Floor of an indoor sweeping robot's upper tier, 200 a year; x is left, y rearward of the drive axle, in mm. M6 posts at (±220, 125) and (0, −20) carry it, a cable post's 22 mm spigot enters at (−229, −60), and skins surround it at x ±261, y 278 (corners R197) and y −300 (corners R162), with a 78 mm wide camera in a 100 mm wide bezel in front of y −290. On it stand M4 pillars at (±191, −194), (±20, −135), (±36, 40) and (±36, 188), M4 skin blocks at (±253, −74), (±236.5, −20) and (±163, 222), a rib on 3.5 mm screws at (±100, −272), M3-fixed electronics needing air at (150, 102), (150, −72), (−181, 20), (−99, 20), (−157, −150) and (−63, −150), and a downward loudspeaker at (110, −170), holes 42 square; leaning on the raised handle puts 650 N down at y 188 and 400 N up at y 40.

Everything in the tier hangs on this one plate, so I keep it flat: 8 mm 5052-H32, laser-cut and painted, with no bends.

The lean sets the thickness. It loads each rear post with about 380 N, 184 mm outside the pillars, which makes 70 N m. A strip 200 mm wide, less six 8 mm air slots, keeps 152 mm of metal and sees 43 MPa. At 3 mm the same strip would see about 307 MPa, beyond the yield near 190.

The thickness also gives the M3 screws of electronics and loudspeaker a thread in the plate, so nothing needs a nut below. Posts, pillars and blocks get clearance holes.

The outline stays 0.7 mm inside the skins' sides. A notch 110 mm wide frees the camera. Twelve slots of 38 x 8 mm let cooling air through, and seven 8 mm holes let the loudspeaker out.

The part in CadQuery (millimetres):

```python
"""Tray."""

import math
import cadquery as cq


def sin(angle):
    return math.sin(math.radians(angle))


def cos(angle):
    return math.cos(math.radians(angle))


def tan(angle):
    return math.tan(math.radians(angle))


SIDES = (1, -1)
CLEAR = {4: 4.5, 6: 6.6}  # clearance holes
TAPPING_CLEAR = 3.9
WALL = 3
DRAFT = 1
CHIN_WINDOW = (100, 17)
BLOCK, SHORT_BLOCK, LONG_BLOCK = 15, 15, 32  # blocks that the skins are screwed by: each is screwed to its plate first and bonded to the skin in place
COMPUTER, COMPUTER_AT = (186, 120, 50), (150, 15)
CONVERTER, CONVERTER_AT = (94, 74, 32), (-140, 20)
RADIO, RADIO_AT = (106, 70, 26), (-110, -150)
SPEAKER_AT, SPEAKER_BOLTS = (110, -170), 42
CASE_TAB = 6
UPPER_HALF, UPPER_SEAM_Y, UPPER_REAR_Y, UPPER_REAR_R = 264, -58, 281, 200
UPPER_FRONT_Y, UPPER_FRONT_R, UPPER_CORNER_Y = -303, 165, -112
TRAY_Z, TRAY_T = 448, 8
POSTS = [(220, 125), (-220, 125), (0, -20)]
CABLE_POST = (-229, -60)
CABLE_POST_SPIGOT = 22
LEDGE_PILLARS = [(s * x, y) for x, y in ((191, -194), (20, -135)) for s in SIDES]
WELL_PILLARS = [(s * 36, y) for y in (40, 188) for s in SIDES]


def ring(radius, count, start=0):
    return [(radius * cos(start + 360 * k / count), radius * sin(start + 360 * k / count)) for k in range(count)]


def in_blocks(x, y, turn, length):
    """Screws in a pair of blocks that stand on the skin at (+-x, y) and point inward, against turn."""
    reach = length - BLOCK / 2
    return [(s * (x - reach * cos(turn)), y - reach * sin(turn)) for s in SIDES]


def case_bolts(size):
    return [s * (size[0] / 2 - CASE_TAB) for s in SIDES]


UPPER_CORNER = (UPPER_HALF - UPPER_REAR_R, UPPER_REAR_Y - UPPER_REAR_R)
CORNER_REACH = math.sqrt((UPPER_REAR_R - WALL) ** 2 - (BLOCK / 2) ** 2)

TRAY_SCREWS = [
    *in_blocks(UPPER_HALF - WALL + (-74 - UPPER_SEAM_Y) * tan(DRAFT), -74, -DRAFT, SHORT_BLOCK),
    *in_blocks(UPPER_HALF - WALL, -20, 0, LONG_BLOCK),
    *in_blocks(UPPER_CORNER[0] + CORNER_REACH * cos(55), UPPER_CORNER[1] + CORNER_REACH * sin(55), 55, LONG_BLOCK),
]
CHIN_SCREWS = [(s * 100, -272) for s in SIDES]
PILLAR_SCREWS = LEDGE_PILLARS + WELL_PILLARS
TRAY_CASE_SCREWS = [
    *[(COMPUTER_AT[0], COMPUTER_AT[1] + d) for d in case_bolts(COMPUTER)],
    *[(CONVERTER_AT[0] + d, CONVERTER_AT[1]) for d in case_bolts(CONVERTER)],
    *[(RADIO_AT[0] + d, RADIO_AT[1]) for d in case_bolts(RADIO)],
]
SPEAKER_SCREWS = [(SPEAKER_AT[0] + i * SPEAKER_BOLTS / 2, SPEAKER_AT[1] + j * SPEAKER_BOLTS / 2) for i in SIDES for j in SIDES]

# The plan: drafted sides, two round corners and a wide arc between them in front, two round corners behind
inset = WALL + 0.7
half = UPPER_HALF - inset
front, r = UPPER_FRONT_Y + inset, UPPER_FRONT_R - inset
rear, rear_r = UPPER_REAR_Y - inset, UPPER_REAR_R - inset
corner_x = half - r / cos(DRAFT) - (UPPER_SEAM_Y - UPPER_CORNER_Y) * tan(DRAFT)
rise = UPPER_CORNER_Y - front - r
turn = math.degrees(math.atan2(corner_x, (corner_x**2 - rise**2) / (2 * rise)))


def on(angle, s):
    """A point on a front corner."""
    return (s * (corner_x + r * sin(angle)), UPPER_CORNER_Y - r * cos(angle))


tray = (
    cq.Workplane("XY", origin=(0, 0, TRAY_Z))
    .moveTo(half, UPPER_SEAM_Y)
    .lineTo(half, rear - rear_r)
    .tangentArcPoint((half - rear_r, rear), relative=False)
    .lineTo(rear_r - half, rear)
    .tangentArcPoint((-half, rear - rear_r), relative=False)
    .lineTo(-half, UPPER_SEAM_Y)
    .lineTo(*on(90 - DRAFT, -1))
    .threePointArc(on(60, -1), on(turn, -1))
    .threePointArc((0, front), on(turn, 1))
    .threePointArc(on(60, 1), on(90 - DRAFT, 1))
    .close()
    .extrude(-TRAY_T)
)

tray = (
    tray.pushPoints(TRAY_SCREWS + PILLAR_SCREWS).hole(CLEAR[4])
    .pushPoints(CHIN_SCREWS).hole(TAPPING_CLEAR)
    .pushPoints(POSTS).hole(CLEAR[6])
    .pushPoints([CABLE_POST]).hole(CABLE_POST_SPIGOT + 0.3)
    .pushPoints(TRAY_CASE_SCREWS + SPEAKER_SCREWS).hole(3)
    .pushPoints([(SPEAKER_AT[0] + x, SPEAKER_AT[1] + y) for x, y in [(0, 0), *ring(16.5, 6)]]).hole(8)
    .pushPoints([(s * 24, 70 + 20 * k) for s in SIDES for k in range(6)]).slot2D(38, 8).cutBlind(-TRAY_T)  # cooling air
)

chin_window = (
    cq.Workplane("XY", origin=(0, UPPER_FRONT_Y - 4, TRAY_Z - TRAY_T / 2))
    .box(CHIN_WINDOW[0] + 10, 36, TRAY_T)
    .edges("|Z")
    .fillet(6)
)

result = tray.cut(chin_window)
```
